- The pivot point on a robot's hatch for one of the two long arms that guide it.
- Datum: the pivot's axis, y toward the hatch.
- Pivot: a shoulder screw with an M10 thread 10 mm long. Its 12 mm shoulder seats on this piece and carries the arm, a 10 mm plate that swings 2 mm away.
- Hatch: a base plate, 90 mm long in the hatch's plane and 56 mm wide, with its face at y = 18.
- Load: up to 600 N in the arm's plane, if the hatch jams and one lug takes the whole drive's push.
- Heat, soot and water.
- Needed: 60 a year.

The screw's thread is 10 mm long, so the lug is a 10 mm plate: every turn holds and nothing sticks out behind. I cut it by laser from stainless 304, which welds to the base plate, then drill and tap the eye M10.

Round the eye the radius is 14 mm, which leaves 9 mm of metal outside the thread and a seat for the 12 mm shoulder.

From the eye the sides run out in straight lines to a foot 60 mm wide. The foot stays inside the 90 mm base, with 15 mm at each end for the weld.

The arm pulls 12 mm beside the lug's middle, so 600 N tries to tip it with 7.2 N m. Beside the thread 18 mm of width remain, so that makes 7200 / (18 × 10² / 6) = 24 MPa. Thread and weld set the size, not strength.

The model, in FreeCAD:

```python
"""Arm lug."""

import FreeCAD as App
import Part
from FreeCAD import Vector

ARM_EYE = (90, -22)
LUG_BASE = (56, 90, 4)
LINK_T = 10

top = -ARM_EYE[1] - LUG_BASE[2]
sides = Part.makePolygon([
    Vector(11.2, -8.4, 0),
    Vector(30, top - 4, 0),
    Vector(30, top, 0),
    Vector(-30, top, 0),
    Vector(-30, top - 4, 0),
    Vector(-11.2, -8.4, 0),
])
nose = Part.Arc(Vector(-11.2, -8.4, 0), Vector(0, -14, 0), Vector(11.2, -8.4, 0)).toShape()
outline = Part.Wire(sides.Edges + [nose])

piece = Part.Face(outline).extrude(Vector(0, 0, LINK_T))
piece = piece.cut(Part.makeCylinder(5, LINK_T + 2, Vector(0, 0, -1)))

result = piece
Part.show(result)
```
